Two electromagnet feet hold a marking machine on chassis steel, flat or upright. This part is the core of one foot. Datum: the centre of the face that touches the steel; y rear, z up.

- Coil, potted in place: a taped oval loop, 38 x 90 mm outside, 18 x 70 inside, 22 high; 1,200 turns at 0.6 A.
- Bracket on top, its underside at z 36: two M8 bolts at y ±26, reaching 10 mm in.
- Cable: 5 mm, in a grommet for a 7 mm hole, entering from the rear at x 14, z 14. Its end and two splices must be potted beside the coil.
- The rail's web may be only 120 mm high, along y. Another part lies 28 mm from the centre on one side.
- Pull needed: at least 500 N on thick steel.
- Dry workshop, scratches and dust. 1,000 a year.

Pull comes from pole area, and the coil's inside fixes the middle pole: 16 mm wide and 68 long, 1 mm clear of the tape, or 1,030 mm². The outline of 50 x 100 mm then leaves about 1,500 mm² for the outer pole. I estimate 800 N on thick steel, to be tested.

The body is milled from S235, a soft steel that carries flux well and costs little, and zinc plated. Casting would need a pattern and still leave the pole face to machine.

The groove is 26 mm deep: 22 for the coil and 4 for resin. Above it, 10 mm of iron joins the poles. Round the middle pole's edge that makes 154 x 10 = 1,540 mm², more than the pole itself, so it does not choke the flux.

The M8 threads sit over the middle pole's ends and can be 14 mm deep without reaching the coil. At the rear the groove has nearly square corners, which hold the splices just inside the cable's hole.

The model, in CadQuery:

```python
"""Magnet body."""

import cadquery as cq

PITCH = {2.5: 0.45, 3: 0.5, 4: 0.7, 5: 0.8, 8: 1.25}  # ISO 261 coarse
MAGNET_W, MAGNET_L, MAGNET_H, MAGNET_EDGE = 50, 100, 36, 0.8
MAGNET_BOLT_PITCH, MAGNET_TAP = 52, 14
POLE_W, GROOVE_W, GROOVE_DEPTH, GROOVE_CORNER = 16, 40, 26, 5.5
GROOVE_END = (MAGNET_BOLT_PITCH + GROOVE_W) / 2
MAGNET_LEAD_D, MAGNET_LEAD_X, MAGNET_LEAD_Z = 7, 14, 14
MAGNET_BOLTS = [(0, s * MAGNET_BOLT_PITCH / 2) for s in (-1, 1)]


def core_depth(size, depth):
    """Depth of the tapping drill under a blind thread."""
    return round(depth + 1.6 * PITCH[size], 1)


def tapped_blind(face, points, size, depth):
    return (
        face.pushPoints(points)
        .hole(size, depth)
        .pushPoints(points)
        .hole(size - PITCH[size], core_depth(size, depth))
    )


def coil_groove():
    """Runs round the middle pole; its square rear corners take the cable's end and the splices"""
    pole = (
        cq.Workplane("XY")
        .slot2D(MAGNET_BOLT_PITCH + POLE_W, POLE_W, 90)
        .extrude(GROOVE_DEPTH)
    )
    return (
        cq.Workplane("XY")
        .moveTo(-GROOVE_W / 2, -MAGNET_BOLT_PITCH / 2)
        .threePointArc((0, -GROOVE_END), (GROOVE_W / 2, -MAGNET_BOLT_PITCH / 2))
        .lineTo(GROOVE_W / 2, GROOVE_END)
        .lineTo(-GROOVE_W / 2, GROOVE_END)
        .close()
        .extrude(GROOVE_DEPTH)
        .edges("|Z and >Y")
        .fillet(GROOVE_CORNER)
        .cut(pole)
    )


body = (
    cq.Workplane("XY")
    .box(MAGNET_W, MAGNET_L, MAGNET_H, centered=(True, True, False))
    .edges("|Z")
    .fillet(1)
    .faces(">Z")
    .edges()
    .chamfer(MAGNET_EDGE)
    .cut(coil_groove())
)
body = tapped_blind(
    body.faces(">Z").workplane(origin=(0, 0, 0)), MAGNET_BOLTS, 8, MAGNET_TAP
)
body = (
    body.faces(">Y")
    .workplane(origin=(MAGNET_LEAD_X, 0, MAGNET_LEAD_Z))
    .hole(MAGNET_LEAD_D, POLE_W / 2)
)

result = body
```
